When a battery cell's gas pocket is pierced in a vacuum chamber, something must support the film and catch what runs out: solvent and acid from old electrolyte. Five 3 mm needles in a row, at x 0, ±28 and ±56, push with 150 N together and go 5 mm below the supporting surface. That surface lies 25 mm above two pillars, which have M4 threads at x ±75 in line with the needles. The film is slid on from the front and lies on that surface while the chamber is pumped down. A G1/8 hose elbow leaves downward at x 0; its hose runs to a liquid trap, through which the pump also empties the chamber. Make it for 100 machines a year.

The acid would attack aluminium; polypropylene bears both acid and solvent. A mould wouldn't pay at 100 a year, so the trough is milled from plate, 170 × 20 × 25 mm.

One slot of 136 × 8 mm serves all five needles, with 2.5 mm free on each side. It is 14 mm deep, so the points stop 9 mm above its floor and liquid can run to the middle. There a 6 mm bore leads down into the G1/8 thread.

The pump draws on the slot too, through the drain, and would suck film lying over the slot down into it. Four 4 mm holes from the back, between the needles, keep the slot at the chamber's pressure. The front upper edge has a 3 mm bevel that leads the film on.

Polypropylene is soft: over the 150 mm between its screws the trough gives about 0.3 mm under 150 N, which piercing allows. The M4 heads are sunk 4.5 mm, clear of the film.

The part in OpenSCAD (millimetres):

```openscad
// Trough. The needles' die. What leaves the pierced pocket runs down its drain, and each pump-down draws the rest after it into the trap.

$fn = 96;
eps = 0.01;

CLEARANCE = 4.5;  // M4
COUNTERBORE = 8;  // M4
G18 = [9.73, 0.907];  // diameter, pitch
DRILL_POINT = 140;
TROUGH_L = 170;
TROUGH_D = 20;
TROUGH_H = 25;
TROUGH_SLOT = [136, 8, 14];
TROUGH_SINK = 4.5;  // the M4 heads are 4 high
TROUGH_CHAMFER = 3;
// keep the slot at the chamber's pressure while a pouch covers it
BREATHERS = 4;
BREATHER_PITCH = 28;
BREATHER_D = 4;
BREATHER_DOWN = 4;
DRAIN_D = 6;
DRAIN_THREAD_L = 7;
PILLAR_X = [-75, 75];

// A blind hole, up from the origin, that ends in the drill's point.
module drilled(d, depth, angle = DRILL_POINT) {
    rotate_extrude()
        polygon([
            [0, -eps],
            [d / 2, -eps],
            [d / 2, depth],
            [0, depth + d / 2 / tan(angle / 2)]
        ]);
}

// G1/8, with the drain's bore going on through.
module drain_port(thickness) {
    translate([0, 0, -eps])
        cylinder(d = G18[0], h = DRAIN_THREAD_L + eps);
    drilled(round((G18[0] - G18[1]) * 10) / 10, DRAIN_THREAD_L + 1.5);
    translate([0, 0, -eps])
        cylinder(d = DRAIN_D, h = thickness + 2 * eps);
}

// A through hole, with its counterbore sunk from the top.
module counterbored(thickness, sink) {
    translate([0, 0, -eps])
        cylinder(d = CLEARANCE, h = thickness + 2 * eps);
    translate([0, 0, thickness - sink])
        cylinder(d = COUNTERBORE, h = sink + eps);
}

module slot(length, w, depth) {
    linear_extrude(depth)
        hull()
            for (side = [-1, 1])
                translate([side * (length - w) / 2, 0])
                    circle(d = w);
}

module body() {
    rotate([90, 0, 90])
        linear_extrude(TROUGH_L, center = true)
            polygon([
                [-TROUGH_D / 2, 0],
                [TROUGH_D / 2, 0],
                [TROUGH_D / 2, TROUGH_H],
                [-TROUGH_D / 2 + TROUGH_CHAMFER, TROUGH_H],  // leads the gas pocket on
                [-TROUGH_D / 2, TROUGH_H - TROUGH_CHAMFER]
            ]);
}

difference() {
    body();

    translate([0, 0, TROUGH_H - TROUGH_SLOT[2]])
        slot(TROUGH_SLOT[0], TROUGH_SLOT[1], TROUGH_SLOT[2] + eps);

    for (x = PILLAR_X)
        translate([x, 0, 0])
            counterbored(TROUGH_H, TROUGH_SINK);

    for (k = [0 : BREATHERS - 1])
        translate([(k - (BREATHERS - 1) / 2) * BREATHER_PITCH, TROUGH_D / 2 + eps, TROUGH_H - BREATHER_DOWN])
            rotate([90, 0, 0])
                cylinder(d = BREATHER_D, h = TROUGH_D / 2 + eps);

    drain_port(TROUGH_H);
}
```
